The control and drive electrics of a mobile robot go into one box on its deck, wired on the bench. Datum: front face, centreline, deck level; x right, z up, y back.

Front: control board 140 x 100 at (61, 177), its lamps to be seen at z = 207; display at (-85, 204); six 12 mm toggles from x = -128 at 32 pitch, z = 79; main switch and fuse at (65, 62) and (113, 62); two buttons at z = 205; terminal strip at (-72, 137).
Sides: two driver boards each, 68 x 112, at y = 61, z = 70 and 190.
Roof: contactor below; stop button's bracket above, M4 at x = 72 and 116, y = 49.
Rear: two M25 cable glands at z = 250.
Deck: cable opening 110 x 48 at y = 50; M4 threads at x = ±115, y = 47 and 83.

Room: 330 wide, 108 deep, 300 high. Five a year.

Everything must be reached at once for wiring, so front, sides, roof and floor are one folded piece and the rear stays open for a separate cover. At five a year, laser and press brake need no tooling. I use 2 mm 5052-H32, which bends at a 2 mm radius.

The box is 324 wide, 100 deep and 273 high. Two returns frame the opening. The upper is 45 mm high, because it carries the M25 glands, so no lead is fixed to the cover. The lower is 24 mm and takes the cover's bottom screws. They are folded first, while the flat can still be reached.

The boards sit on pressed-in standoffs in 4.2 mm holes. The display and the lamps show through windows of 66 x 20 and 120 x 18. The floor repeats the deck's cable opening. Cut edges are broken by 0.3 mm, since hands and leads pass them. That alone does not save a lead that rubs, so a plastic edge strip lines the cable opening.

The model, in FreeCAD:

```python
"""Control chassis.

Its origin is the brief's datum. The places among the constants are the robot's, with x and y from its middle and z from the floor: there the datum lies at y = -185, z = 275.
"""

import math
import FreeCAD as App
import Part
from FreeCAD import Vector

RIGHT = Vector(1, 0, 0)
BACK = Vector(0, 1, 0)
FRONT = Vector(0, -1, 0)
UP = Vector(0, 0, 1)
DOWN = Vector(0, 0, -1)
BOTH = (-1, 1)
CORNERS = {"front right": (1, -1), "rear left": (-1, 1), "front left": (-1, -1), "rear right": (1, 1)}  # the wheel that each driver board serves: its side wall, and -1 for the lower board or 1 for the upper
TRIPOD = 6.35  # 1/4-20 UNC, to ISO 1222; the others are metric
CLEAR = {3: 3.4, 4: 4.5, 5: 5.5, TRIPOD: 7, 8: 9}
EDGE_BREAK = 0.3  # on cut edges that a hand meets, brushed on the flat before it is folded
CLINCH_HOLE = {3: 4.2, 4: 5.4, 5: 6.4}
STANDOFF_HOLE = 4.2
DECK_TOP = 275
DUCT_WIDTH, DUCT_LENGTH, DUCT_Y = 110, 48, -135  # cable way into the control box
BOX_WIDTH, BOX_DEPTH, BOX_HEIGHT, BOX_FRONT, SHEET = 324, 100, 273, -185, 2
TOP_RETURN, FLOOR_RETURN, SEAM = 45, 24, 0.4  # flanges that frame the opening at the rear
COVER_SCREWS = [(s * 120, DECK_TOP + z) for s in BOTH for z in (15, 240)]
CHASSIS_SCREWS = [(s * 115, y) for s in BOTH for y in (-138, -102)]
TOGGLES = [(-128 + 32 * k, 354) for k in range(6)] + [(65, 337)]  # x, z; the last is the main switch
FUSE, PANEL_HOLE = (113, 337), 12.2
BUTTONS = [(-35, 480), (-17, 480)]
DISPLAY, DISPLAY_WINDOW = (-85, 479), (66, 20)
DISPLAY_HOLES = [(s * 37.5, t * 15.5) for s in BOTH for t in BOTH]  # 1602 module
LAMP_WINDOW_AT, LAMP_WINDOW = (60, 482), (120, 18)
CONTROL_BOARD_AT = (61, 452)
CONTROL_BOARD_HOLES = [(s * 65, t * 45) for s in BOTH for t in BOTH]
DRIVER_Y = -124
DRIVER_Z = {-1: 345, 1: 465}
DRIVER_HOLES = [(s * 29.5, t * 51.5) for s in BOTH for t in BOTH]
CONTACTOR_AT, CONTACTOR_STUD_X = (-70, -135), 30  # under the top
STRIP_AT, STRIP_STUD_X = (-72, 412), 50  # behind the panel, on flush studs
BOX_GLANDS = [(35, 525), (85, 525)]
BOX_GLAND = 25
STOP_AT = (94, -120, DECK_TOP + BOX_HEIGHT)
STOP_SCREWS = [(-22, -16), (22, -16)]


def block(x0, x1, y0, y1, z0, z1):
    return Part.makeBox(abs(x1 - x0), abs(y1 - y0), abs(z1 - z0), Vector(min(x0, x1), min(y0, y1), min(z0, z1)))


def outline(corners, radii):
    """A flat face with straight sides, each corner rounded to its radius (0 leaves it sharp)."""
    arcs, starts, ends = [], [], []
    for i, (p, r) in enumerate(zip(corners, radii)):
        if not r:
            arcs.append(None)
            starts.append(p)
            ends.append(p)
            continue
        a = (corners[i - 1] - p).normalize()
        b = (corners[(i + 1) % len(corners)] - p).normalize()
        angle = a.getAngle(b) / 2
        start, end = p + a * (r / math.tan(angle)), p + b * (r / math.tan(angle))
        middle = p + (a + b).normalize() * (r / math.sin(angle) - r)
        arcs.append(Part.Arc(start, middle, end).toShape())
        starts.append(start)
        ends.append(end)
    edges = []
    for i, arc in enumerate(arcs):
        if arc:
            edges.append(arc)
        edges.append(Part.LineSegment(ends[i], starts[(i + 1) % len(starts)]).toShape())
    return Part.Face(Part.Wire(edges))


def rounded(width, height, radius, centre, up):
    x, y = RIGHT * (width / 2), up * (height / 2)
    return outline([centre - x - y, centre + x - y, centre + x + y, centre - x + y], [radius] * 4)


def bend_radius(thick):
    """Inside a bend: one thickness, and a quarter more from 3 mm."""
    return thick if thick < 3 else math.ceil(1.25 * thick)


def bent(normal, thick, *corners):
    """The section of a bent sheet: the corners lie on its outer face, the metal to their left."""
    points = [Vector(*c) for c in corners]
    ways = [(b - a).normalize() for a, b in zip(points, points[1:])]
    lefts = [normal.cross(w) for w in ways]
    other = [p + (m + n) * (thick / (1 + m.dot(n))) for p, m, n in zip(points, [lefts[0], *lefts], [*lefts, lefts[-1]])]
    bends = len(points) - 2
    outer, inner = bend_radius(thick) + thick, bend_radius(thick)
    return outline(points + other[::-1], [0] + [outer] * bends + [0, 0] + [inner] * bends + [0])


def cut_edges(sheet, thick):
    """The edges between a bent sheet's two skins and its narrow cut faces."""
    on_cuts, on_skins = [], []
    for face in sheet.Faces:
        narrow = 2 * face.Area < thick * sum(edge.Length for edge in face.Edges)
        (on_cuts if narrow else on_skins).extend(face.Edges)
    return [edge for edge in on_cuts if any(edge.isSame(other) for other in on_skins)]


def drill(d, points, along):
    """Cutters for a row of holes through the sheet."""
    return [Part.makeCylinder(d / 2, SHEET, Vector(*p), along) for p in points]


def around(centre, offsets):
    return [(centre[0] + x, centre[1] + z) for x, z in offsets]


def on_wall(y, points):
    """Places on an upright wall of the control box, from the deck's top."""
    return [(x, y, z - DECK_TOP) for x, z in points]


def on_top(points):
    return [(x, y - BOX_FRONT, BOX_HEIGHT) for x, y in points]


DISPLAY_SCREWS, CONTROL_SCREWS = around(DISPLAY, DISPLAY_HOLES), around(CONTROL_BOARD_AT, CONTROL_BOARD_HOLES)
DRIVER_SCREWS = {(s, t): around((DRIVER_Y, DRIVER_Z[t]), DRIVER_HOLES) for s, t in CORNERS.values()}  # y and z on a side wall
CONTACTOR_STUDS = around(CONTACTOR_AT, [(s * CONTACTOR_STUD_X, 0) for s in BOTH])
STRIP_STUDS = around(STRIP_AT, [(s * STRIP_STUD_X, 0) for s in BOTH])

half, flat = BOX_WIDTH / 2, 2 * SHEET

wrap = bent(UP, SHEET, (-half, BOX_DEPTH, flat), (-half, 0, flat), (half, 0, flat), (half, BOX_DEPTH, flat))
parts = [wrap.extrude(UP * (BOX_HEIGHT - 2 * flat))]

x = half - flat
front = bent(RIGHT, SHEET, (-x, BOX_DEPTH / 2, BOX_HEIGHT), (-x, 0, BOX_HEIGHT), (-x, 0, 0), (-x, BOX_DEPTH / 2, 0))
parts.append(front.extrude(RIGHT * (2 * x)))

x = half - SHEET - SEAM
for corners in ([(-x, BOX_DEPTH, BOX_HEIGHT - TOP_RETURN), (-x, BOX_DEPTH, BOX_HEIGHT), (-x, flat + 1, BOX_HEIGHT)],
                [(-x, flat + 1, 0), (-x, BOX_DEPTH, 0), (-x, BOX_DEPTH, FLOOR_RETURN)]):
    parts.append(bent(RIGHT, SHEET, *corners).extrude(RIGHT * (2 * x)))

for s in BOTH:  # sides, top and floor run on to narrow seams
    parts.append(block(s * half, s * (half - SHEET), flat + 1, BOX_DEPTH, 0, BOX_HEIGHT))

chassis = parts[0].multiFuse(parts[1:]).removeSplitter()

windows = [rounded(*size, 1, Vector(x, 0, z - DECK_TOP), UP).extrude(BACK * SHEET)
           for size, (x, z) in ((DISPLAY_WINDOW, DISPLAY), (LAMP_WINDOW, LAMP_WINDOW_AT))]
duct = rounded(DUCT_WIDTH, DUCT_LENGTH, 8, Vector(0, DUCT_Y - BOX_FRONT, 0), BACK).extrude(UP * SHEET)
chassis = chassis.cut(windows + [duct])

chassis = chassis.makeChamfer(EDGE_BREAK, [edge for edge in cut_edges(chassis, SHEET) if edge.Length > 2 * flat])  # all but the corners' reliefs

holes = (drill(PANEL_HOLE, on_wall(0, [*TOGGLES, FUSE, *BUTTONS]), BACK)
         + drill(STANDOFF_HOLE, on_wall(0, DISPLAY_SCREWS + CONTROL_SCREWS), BACK)
         + drill(3, on_wall(0, STRIP_STUDS), BACK)
         + drill(4, on_top(CONTACTOR_STUDS), DOWN)
         + drill(CLINCH_HOLE[4], on_top(around(STOP_AT, STOP_SCREWS)), DOWN)
         + drill(CLINCH_HOLE[4], on_wall(BOX_DEPTH, COVER_SCREWS), FRONT)
         + drill(BOX_GLAND + 0.2, on_wall(BOX_DEPTH, BOX_GLANDS), FRONT)
         + drill(CLEAR[4], [(x, y - BOX_FRONT, SHEET) for x, y in CHASSIS_SCREWS], DOWN))
for (s, _), screws in DRIVER_SCREWS.items():
    holes += drill(STANDOFF_HOLE, [(s * half, y - BOX_FRONT, z - DECK_TOP) for y, z in screws], Vector(-s, 0, 0))

result = chassis.cut(holes)
Part.show(result)
```
